Wanted: the visible front of a slide-in router module, which stops it against the chassis and covers the bay's mouth. Measure from a point on the bay's middle line, 9 mm below its floor; x across, y up, in mm.

1. The mouth is 126.5 wide and spans y 9 to 39. At its right end, seen from the front, a groove for the module's key cuts the floor to just below y 6. Neighbours leave room from x -64 to 64 and y -1 to 41.
2. Behind the plate sits a steel box front, from y 9 to 38, 1.5 thick. It is 125 wide at the top, but only 119.8 below y 30, where its ends fold back. The plate is joined to it for good.
3. A handle with 4 mm legs is held by M2.5 screws from behind at (±13.75, 18), and pulled with 100 N.
4. A screw guide at (-58.5, 5) has a 6 mm spigot, to be spread at the back. Nothing may stand out there, since the back seats on the chassis.
5. The plate earths to the chassis through its back.
6. Yearly need: 4,000.

The plate must conduct, weld to a steel box and bend little, so it is 1.5 mm galvanised steel, cut by laser. At 127 x 40 mm it stays inside the neighbours' limits. It covers the mouth by 1 mm above and 9 mm below (just under 6 mm at the key's groove), but by only 0.25 mm at each side, which is all that the room sensibly allows.

The handle's screws pass 2.9 mm holes. The guide's hole is 6.1 mm, countersunk at 90° to 6.8 mm from the back, so the spread spigot ends flush. It lies 5 mm from two edges, which leaves 1.6 mm of metal beside the countersink. That hole is drilled and countersunk after the laser.

Corners are rounded to 1 mm for the hands. Spot welds join the plate to the box, and the handle's screws clamp both sheets together, so the two share the 100 N.

The model, in CadQuery:

```python
"""Face plate. Lies on its back; origin in the middle of its lower edge."""

import cadquery as cq

PLATE_T, PLATE_W, PLATE_H, PLATE_R = 1.5, 127, 40, 1  # the box behind is of the same sheet
HANDLE_SPAN = 27.5
HANDLE_Z = 18
HANDLE_CLEAR = 2.9
HANDLE_YS = (-HANDLE_SPAN / 2, HANDLE_SPAN / 2)
THUMB_Y, THUMB_Z = -58.5, 5
FLARE_D = 6.8
FERRULE_HOLE = 6.1

plate = (
    cq.Workplane("XY")
    .box(PLATE_W, PLATE_H, PLATE_T, centered=(True, False, False))
    .edges("|Z")
    .fillet(PLATE_R)
    .faces(">Z")
    .workplane(origin=(0, 0, 0))
    .pushPoints([(y, HANDLE_Z) for y in HANDLE_YS])
    .hole(HANDLE_CLEAR)
    .faces("<Z")
    .workplane(origin=(THUMB_Y, THUMB_Z, 0))
    .cskHole(FERRULE_HOLE, FLARE_D, 90)
)

result = plate
```
